We need the first gear of a small drive, on the motor's own shaft. Measure from the motor's face. The shaft is 2.3 mm across with a flat 0.3 mm deep. The flat ends in a shoulder at 5 mm, and the shaft ends at 9.4 mm. A fixed ring faces the gear at 9.7 mm.

It drives a nylon wheel with 36 teeth of module 0.5, profile shift −0.3 and 20° pressure angle. The wheel's axis is 12 mm away and its teeth lie from 5.5 to 8.5 mm. The ratio must be 3.

The motor idles at 9,800 rpm and stalls at 24 mN m, in both directions. The drive is greased once, for life. Yearly need: 500,000.

A ratio of 3 against 36 teeth means 12 teeth. So few would be undercut, and a shift of +0.3 prevents that. It also balances the wheel's −0.3, so the 12 mm centre distance stays standard.

Acetal runs quietly against nylon and moulds accurately at this size. At stall the teeth carry 24/3 = 8 N. With a form factor of 0.3 that is 8/(3 × 0.5 × 0.3) = 18 MPa, well within acetal's strength.

The gear is 4.2 mm long, from the shaft's shoulder to 9.2 mm, so it overlaps the wheel by at least 0.5 mm at each end. The bore is 2.28 mm with a matching flat. The press holds it in place and the flat carries the torque. About 1.4 mm of material remains between bore and tooth roots. A 0.15 mm chamfer starts it on the shaft.

CAD program (OpenSCAD, mm):

```openscad
// Pinion, on the z axis. The motor's face lies at z = 18, and the shaft points to +z.

$fn = 96;
eps = 0.01;

MOTOR_SHAFT_D = 2.3;
MOTOR_SHAFT_FLAT = 0.3;
STAGE = [0.5, 12, 0.3];  // module, teeth, profile shift
PRESSURE_ANGLE = 20;
BACKLASH = 0.14;  // backlash in modules
PINION_H = [23, 27.2];
PINION_PRESS = 0.02;
BORE_CHAMFER = 0.15;
FLANK_STEPS = 16;
ROOT_STEPS = 16;

function polar(radius, angle, centre = [0, 0]) = centre + radius * [cos(angle), sin(angle)];

function degrees(radians) = radians * 180 / PI;

function root_radius(module_size, teeth, shift) = module_size * (teeth / 2 - 1.25 + shift);

// Value at x of the polynomial through points i to j.
function smooth(points, x, i, j) =
    i == j ? points[i][1]
    : ((x - points[j][0]) * smooth(points, x, i, j - 1)
        - (x - points[i][0]) * smooth(points, x, i + 1, j)) / (points[i][0] - points[j][0]);

// Involute spur teeth with filleted roots; one tooth points along +x.
module gear_outline(module_size, teeth, shift) {
    base = module_size * teeth / 2 * cos(PRESSURE_ANGLE);
    root = root_radius(module_size, teeth, shift);
    tip = module_size * (teeth / 2 + 1 + shift);
    at_base = (90 + degrees(2 * shift * tan(PRESSURE_ANGLE) - BACKLASH / 2)) / teeth
        + degrees(tan(PRESSURE_ANGLE)) - PRESSURE_ANGLE;

    function half_angle(radius) =
        let (roll = acos(min(base / radius, 1)))
        at_base - degrees(tan(roll)) + roll;

    start = root + 0.25 * module_size;
    knots = [for (k = [0:4]) let (r = start + (tip - start) * k / 4) [r, half_angle(r)]];
    flank = [for (k = [0:FLANK_STEPS])
        let (r = start + (tip - start) * k / FLANK_STEPS) [r, smooth(knots, r, 0, 4)]];
    pitch = 360 / teeth;

    // Root fillet: an arc between two flanks that touches the root circle.
    gap = pitch / 2 - flank[0][1];
    half_chord = start * sin(gap);
    depth = start * cos(gap) - root;
    fillet = (half_chord * half_chord + depth * depth) / (2 * depth);
    sweep = asin(half_chord / fillet);

    polygon([for (k = [0:teeth - 1])
        let (tooth = k * pitch, middle = tooth + pitch / 2)
        each concat(
            [for (p = flank) polar(p[0], tooth - p[1])],
            [polar(tip, tooth)],
            [for (i = [FLANK_STEPS:-1:0]) polar(flank[i][0], tooth + flank[i][1])],
            [for (i = [1:ROOT_STEPS - 1])
                polar(fillet, middle + 180 + sweep * (1 - 2 * i / ROOT_STEPS),
                    polar(root + fillet, middle))]
        )]);
}

// Side view of the bore, from x0 to its wall at x1, chamfered at the bottom.
module bore_side(x0, x1) {
    polygon([
        [x0, PINION_H[0] - eps],
        [x1 + BORE_CHAMFER + eps, PINION_H[0] - eps],
        [x1, PINION_H[0] + BORE_CHAMFER],
        [x1, PINION_H[1] + eps],
        [x0, PINION_H[1] + eps]
    ]);
}

// Presses on the motor's 2.3 mm shaft and its flat.
module flatted_bore() {
    intersection() {
        rotate_extrude()
            bore_side(0, (MOTOR_SHAFT_D - PINION_PRESS) / 2);
        rotate([90, 0, 0])
            linear_extrude(height = 4, center = true)
                bore_side(-2, MOTOR_SHAFT_D / 2 - MOTOR_SHAFT_FLAT);
    }
}

module pinion() {
    difference() {
        translate([0, 0, PINION_H[0]])
            linear_extrude(height = PINION_H[1] - PINION_H[0])
                gear_outline(STAGE[0], STAGE[1], STAGE[2]);
        flatted_bore();
    }
}

pinion();
```
